In a fibre plug, the cable's aramid yarn is squeezed onto this tubular post, which hands a 50 N pull to the plastic body moulded round its front. Measured from the post's front end, the plastic ends at 4.2 mm, and a crimp sleeve with a 2.85 mm bore covers it from 4.7 mm to a step in the sleeve at 9.1 mm, where the yarn (0.75 mm² loose) comes in from behind. A guide tube of 1.5 mm slides through the middle, and the mould's 1.65 mm core pin must pass too; 600,000 are needed a year.

Crimping presses on the post for the life of the cord, so it has to be metal. Brass C360 turns fast, and at 600,000 a year each post comes from bar in one chucking.

The front collar is 3.1 mm across and 1.5 mm long, knurled to key into the plastic. Its rear shoulder offers 2.24 mm², so 50 N presses the plastic with 22 MPa. Behind it the post is 2.6 mm across, which leaves 1.07 mm² inside the open sleeve for 0.75 mm² of yarn.

Three grooves, 0.5 mm wide and 0.125 mm deep, give the yarn edges to bend over. At a groove 2.07 mm² of brass remains, loaded to 24 MPa. The 1.7 mm bore clears the core pin by 0.05 mm. The rear rim is bevelled where the yarn folds over it. The post is 8.5 mm long.

CAD program (OpenSCAD, mm):

```openscad
// Crimp post, along x: its front end lies at x = 15.5, and x grows toward the cable.

$fn = 96;

EDGE = 0.2;
POST_X = 15.5;
POST_END = 24;
POST_D = 2.6;
POST_BORE = 1.7;
ANCHOR_D = 3.1;  // the anchor is knurled
ANCHOR_L = 1.5;
GROOVE_D = 2.35;
GROOVE_W = 0.5;
GROOVE_PITCH = 1;
GROOVES = 3;
GROOVE_XS = [for (k = [GROOVES - 1 : -1 : 0]) POST_END - GROOVE_PITCH * (k + 1)];

// An outline of [x, diameter] points, revolved about the plug's axis.
module turned(points) {
    rotate([0, 90, 0])
        rotate_extrude()
            polygon([for (p = points) [p[1] / 2, p[0]]]);
}

// The post's outline along the grooves that bite the yarn, or that of a layer t thick on it.
function over_grooves(t) =
    let (land = POST_D + 2 * t, floor_d = GROOVE_D + 2 * t)
    [
        for (x = GROOVE_XS)
            each [
                [x + t, land],
                [x + t, floor_d],
                [x + GROOVE_W - t, floor_d],
                [x + GROOVE_W - t, land]
            ]
    ];

turned([
    [POST_X, POST_BORE],
    [POST_X, ANCHOR_D],
    [POST_X + ANCHOR_L, ANCHOR_D],
    [POST_X + ANCHOR_L, POST_D],
    each over_grooves(0),
    [POST_END - EDGE, POST_D],
    [POST_END, GROOVE_D],
    [POST_END, POST_BORE]
]);
```
